A toy's slide switch, 11.6 × 4 mm, drops into a ribbed pocket from inside the shell, and this part keeps it there when a fingertip pushes its slider inward with up to 15 N. Taking the middle of the switch's base as datum, three pins at 2.5 mm pitch stand out 3.2 mm toward the part, the middle one and one end one get wires soldered to them, the pocket's ribs stop 0.1 mm short of the base, and a boss level with the base, 7.2 mm below, has a hole 6.5 mm deep for a 2.6 × 8 mm tapping screw. The hollow is 15.4 mm wide there; the toy is used indoors, and 60,000 parts a year are needed.

One screw on one side has to hold the whole switch, so the part is a short cantilever. It is moulded in ABS, with every hole along the pull and no slides.

The plate is 14.6 mm wide. It covers both ends of the switch by 1.5 mm and clears the hollow by 0.4 mm a side. Because the ribs end 0.1 mm short, it lands on the switch and not on them.

The neck to the screw is 6.4 mm wide and 1.6 mm thick. A 15 N push acts 4.7 mm from the edge of the screw boss, which gives 15 × 4.7 / (6.4 × 1.6² / 6) = 26 MPa, within what ABS carries.

Round the screw the part is 2.6 mm thick. That leaves 5.4 mm of screw in the 6.5 mm hole, so the point does not bottom. A slot of 7.2 × 2.2 mm passes the pins, and 1.6 mm of each remains for solder.

CAD program (OpenSCAD, mm):

```openscad
// Switch clamp. Holds the slide switch in its ribs, about the switch's middle.

$fn = 96;

CLEAR_D = 2.9;
SWITCH_Z = 57;
SWITCH_SCREW_Z = 49.8;

screw = SWITCH_SCREW_Z - SWITCH_Z;

function unit(v) = v / norm(v);
function xy(corner) = [corner[0], corner[1]];

// The points of an outline through the corners [x, y, radius], each rounded by its radius.
function outline(corners) = [
    for (i = [0 : len(corners) - 1])
        let (
            n = len(corners),
            here = xy(corners[i]),
            radius = corners[i][2],
            back = unit(xy(corners[(i + n - 1) % n]) - here),
            on = unit(xy(corners[(i + 1) % n]) - here),
            half = acos(back * on) / 2,
            centre = here + unit(back + on) * radius / sin(half),
            start = here + back * radius / tan(half) - centre,
            from = atan2(start[1], start[0]),
            sweep = -sign(cross(back, on)) * (180 - 2 * half),
            steps = ceil($fn * abs(sweep) / 360)
        )
        for (k = [0 : steps])
            let (a = from + sweep * k / steps)
            centre + radius * [cos(a), sin(a)]
];

// A symmetric outline from its right half.
function both_sides(corners) = concat(
    corners,
    [for (i = [len(corners) - 1 : -1 : 0]) [-corners[i][0], corners[i][1], corners[i][2]]]
);

module oblong(x0, x1, y0, y1, radius) {
    translate([x0 + radius, y0 + radius])
        offset(r = radius)
            square([x1 - x0 - 2 * radius, y1 - y0 - 2 * radius]);
}

difference() {
    union() {
        linear_extrude(height = 1.6)
            polygon(outline(both_sides([
                [3.2, screw - 2.6, 2.4],
                [3.2, -4.5, 1],
                [7.3, -4, 1],
                [7.3, 3.2, 1]
            ])));
        translate([0, screw, 1])
            cylinder(d = 5, h = 1.6);
    }
    translate([0, 0, -1])
        linear_extrude(height = 4)
            oblong(-3.6, 3.6, -1.1, 1.1, 0.5);
    translate([0, screw, -1])
        cylinder(d = CLEAR_D, h = 4);
}
```
